Each time a sewing machine's needles go down, its rocking needle lever must also tip a second lever that raises the upper feed dog. A pin on the first lever works in a slot of the second.

- The needle lever is 12 mm thick, with an M8 hole tapped through it 15 mm from its pivot. Datum: the face that the pin stands on.
- The lift lever is bronze, 8 mm thick, with a slot 6.06 mm wide. Its mid-plane is 21 mm from the datum.
- The pin must not stick out of the needle lever's far side.
- Load: about 120 N across the pin at the slot, at up to 1,400 strokes a minute, with sliding.
- Lubrication: a little oil from a can, through a 3 mm hole in the lift lever over the slot.
- It has to be tightened with a spanner from the side.
- Quantity: 300 a year.

Sliding in a slot calls for a hard, smooth pin; a threaded end under repeated bending calls for a tough one. Case-hardening steel 16MnCr5 gives both: the pin is hardened and ground, and the thread stays soft.

The working end is 5.96 mm in diameter, 0.1 mm under the slot, and 9 mm long, so it overlaps the 8 mm lever by 0.5 mm on each side. The M8 thread is 11 mm long and stays inside the 12 mm lever.

Bending is greatest at the relief groove by the shoulder, 6.1 mm across: 120 x 21 / 22.6 = 110 MPa, modest for this steel. At the root of the ground pin the arm is only 4.5 mm and the stress 26 MPa. Between them the stem tapers from 11 to 8 mm. A milled hexagon, 12 mm across flats and 5 mm high, takes the spanner and seats on the lever.

CAD program (FreeCAD, mm):

```python
"""Lift pin."""

import math

import FreeCAD as App
import Part
from FreeCAD import Vector

PITCH = 1.25
RUN = 0.04
LEVER_AT = (112, -3, 272)
LEVER_T = 12
PRESSER_Y = 24

size, tip = 8, -11
flats, high = 12, 5  # across flats, height
LIFT_PIN_L = 9
LIFT_PIN_OUT = PRESSER_Y - LIFT_PIN_L / 2 - LEVER_AT[1] - LEVER_T / 2

# A thread, a hexagon for the spanner and a stem
groove, root = -1.5 * PITCH, size / 2 - 0.75 * PITCH
corners = round(0.57 * flats, 1)
r, end = (6 - RUN) / 2, LIFT_PIN_OUT + LIFT_PIN_L

profile = [
    (0, tip),
    (root, tip),
    (size / 2, tip + 0.75 * PITCH),
    (size / 2, groove),
    (root, groove),
    (root, 0),
    (corners, 0),
    (corners, high),
    (5.5, high),
    (4, LIFT_PIN_OUT - 1),
    (r, LIFT_PIN_OUT),
    (r, end - 0.5),
    (r - 0.5, end),
    (0, end),
    (0, tip),
]
body = Part.Face(Part.makePolygon([Vector(x, 0, z) for x, z in profile])).revolve(
    Vector(0, 0, 0), Vector(0, 0, 1), 360
)
# Turn the seam to the middle of a flat, where it is cut away
body.rotate(Vector(0, 0, 0), Vector(0, 0, 1), 30)

across_corners = 2 * flats / 3 ** 0.5
hexagon = Part.makePolygon([
    Vector(
        across_corners / 2 * math.cos(math.radians(60 * (i % 6))),
        across_corners / 2 * math.sin(math.radians(60 * (i % 6))),
        0,
    )
    for i in range(7)
])
around_hexagon = Part.makeCylinder(flats, high).cut(
    Part.Face(hexagon).extrude(Vector(0, 0, high))
)

result = body.cut(around_hexagon)
Part.show(result)
```
